A gearmotor that spins a robot's gripper has to be fixed behind the block that holds the gripper's spindle. The datum is the spindle's axis.

- Motor: 32 mm across, with four M3 threads on a 26 mm circle, at 45 degrees to the block's sides. It gives 4 N m, and 6 N m at peaks.
- A steel ring centres the motor. Its 18.5 mm nose, 4.5 mm long, reaches back from the block's side toward the motor; its 28 mm rim rests on this piece and pushes with 80 N.
- A 10 mm spacer lies between the block and this piece. A 34 mm boss of the block reaches back through it and ends 0.3 mm from this piece.
- Four M4 screws come through the block from the front, at 19 mm to each side and 17 mm up and down. They end 7 mm behind the spacer's rear face.
- Side plates stand 74 mm apart.
- One a year.

The ring does the centring, so this can be a plain plate. It is laser-cut from 5 mm aluminium, then drilled and tapped in a jig.

Its middle hole is 18.8 mm and passes the ring's nose with 0.15 mm all round. The nose is 4.5 mm long, so it ends just inside the plate and does not touch the motor's face.

The motor's four M3 screws go in from the block's side. Their heads are countersunk flush, because the ring's rim and the boss lie right over them. At the peak each carries 6 / 0.013 / 4 = 115 N.

The four M4 screws from the front thread into the plate itself, so no nuts are needed behind it. Five millimetres give them 1.25 diameters of thread. The plate is 73 mm wide, and its upper edge is rounded. At the full 74 mm between the side plates, a plate cut 0.1 mm too wide, or screwed on a little to one side, would hold them off the block. The M4 screws' play in the block's 4.5 mm holes lets a corner move up to 0.28 mm sideways, and such a cut adds 0.05 mm; the 0.5 mm left on each side takes both.

The part in OpenSCAD (millimetres):

```openscad
// Tool motor plate.

$fn = 96;

CLEAR_3 = 3.4;  // ISO 273 medium
SPIN_MOTOR_CIRCLE = 26;
SPIN_MOTOR_SCREW = 3;
OUTER_GAP = 74;
SIDE_PLAY = 0.5;  // to each side plate
TOOL_PLATE_T = 5;
TOOL_HALF = 27;
TOOL_PLATE_SCREWS = [for (x = [-19, 19], y = [-17, 17]) [x, y]];
PILOT_NOSE = 18.5;
eps = 0.01;

function heading(a, b) =
    atan2(b.y - a.y, b.x - a.x) + asin((a[2] - b[2]) / norm([b.x - a.x, b.y - a.y]));

function touch(circle, heading) =
    [circle.x + circle[2] * sin(heading), circle.y - circle[2] * cos(heading)];

function modulo(a, m) = a - m * floor(a / m);

// A plate's outline, drawn anticlockwise round circles [x, y, r]; a negative r is hollow, 0 a sharp corner.
module contour(rounds) {
    n = len(rounds);
    headings = [for (k = [0:n - 1]) heading(rounds[k], rounds[(k + 1) % n])];
    polygon([
        for (k = [0:n - 1])
            let (
                circle = rounds[k],
                before = headings[(k + n - 1) % n],
                sweep = circle[2] == 0 ? 0 : modulo(headings[k] - before, 360 * sign(circle[2])),
                steps = ceil(abs(sweep) * $fn / 360)
            )
            for (i = [0:steps])
                touch(circle, before + (steps == 0 ? 0 : sweep * i / steps))
    ]);
}

module tool_outline() {
    half = OUTER_GAP / 2 - SIDE_PLAY;
    contour([
        [half, -TOOL_HALF, 0],
        [half, TOOL_HALF, 0],
        [22, 33.5, -6.5],
        [0, 0, 32],
        [-22, 33.5, -6.5],
        [-half, TOOL_HALF, 0],
        [-half, -TOOL_HALF, 0]
    ]);
}

module hole(r) {
    translate([0, 0, -eps])
        cylinder(h = TOOL_PLATE_T + 2 * eps, r = r);
}

// The hole and the countersink for an ISO 10642 screw.
module sunk(d, clear) {
    sink = 1.12 * d;
    hole(clear / 2);
    translate([0, 0, TOOL_PLATE_T - sink])
        cylinder(h = sink + eps, r1 = 0, r2 = sink + eps);
}

difference() {
    linear_extrude(TOOL_PLATE_T)
        tool_outline();
    hole(PILOT_NOSE / 2 + 0.15);
    for (p = TOOL_PLATE_SCREWS)
        translate(p)
            hole(2);  // M4
    for (a = [45:90:315])
        rotate(a)
            translate([SPIN_MOTOR_CIRCLE / 2, 0])
                sunk(SPIN_MOTOR_SCREW, CLEAR_3);
}
```
